- Job: keep dust out of the pocket in a robot arm's hub, where the arm's mounting screws sit, and come off quickly for service.
- Datum: the hub's front face, on the shoulder axis.
- The hub is 98 mm across, its round pocket 76 mm.
- A hexagon post with an M5 thread, 12 mm deep, stands in the middle; its end is 5 mm below the face.
- The screw heads lie more than 20 mm down.
- It swings with the arm at up to 510°/s and carries no load.
- Black, wiped down, 450 a year.

Nothing loads this piece, so it can be plastic. Black acetal is turned from a slug in two chuckings and needs no paint.

The rim is 84 mm across and so covers 4 mm of the hub's face all round. A spigot of 73 mm drops into the pocket with 1.5 mm to spare on each side; it only has to centre the cap roughly, because the rim does the closing.

The spigot is 5 mm long, so it lands on the post just as the rim lands on the hub. One M5 screw then clamps solid plastic, 9.5 mm of it, and cannot bow the cap. A dish 56 mm wide and 1.5 mm deep takes part of the screw's head, and the outer edge is rounded to 4 mm for wiping.

The part in FreeCAD (millimetres):

```python
"""Hub cap."""

import FreeCAD as App
import Part
from FreeCAD import Vector

CLEAR = {3: 3.4, 4: 4.5, 5: 5.5, 6: 6.6, 8: 9, 16: 17.5}
HUB_FRONT = 22
HUB_POCKET_D = 76
HUB_WEB = -8
HUB_CAP_D, HUB_CAP_T, HUB_CAP_DISH = 84, 6, (56, 1.5)
HUB_SPACER = (5, 8, 25, 8, 12)  # carries the cap's screw: thread, flats, length, male and female end


def edges_at(shape, z):
    """The edges of a round piece that lie at that height."""
    return [e for e in shape.Edges if abs(e.CenterOfMass.z - z) < 1e-4]


HUB_CAP_R, HUB_CAP_BACK = HUB_POCKET_D / 2 - 1.5, HUB_WEB + HUB_SPACER[2] - HUB_FRONT  # its spigot

cap = Part.makeCylinder(HUB_CAP_D / 2, HUB_CAP_T)
cap = cap.makeFillet(4, edges_at(cap, HUB_CAP_T))

spigot = Part.makeCylinder(HUB_CAP_R, -HUB_CAP_BACK, Vector(0, 0, HUB_CAP_BACK))
spigot = spigot.makeChamfer(1, edges_at(spigot, HUB_CAP_BACK))
cap = cap.fuse(spigot).removeSplitter()

hole = Part.makeCylinder(CLEAR[5] / 2, HUB_CAP_T - HUB_CAP_BACK + 2, Vector(0, 0, HUB_CAP_BACK - 1))
cap = cap.cut(hole)

dish_d, dish_depth = HUB_CAP_DISH
dish = Part.makeCylinder(dish_d / 2, dish_depth + 1, Vector(0, 0, HUB_CAP_T - dish_depth))
cap = cap.cut(dish)

result = cap.removeSplitter()
Part.show(result)
```
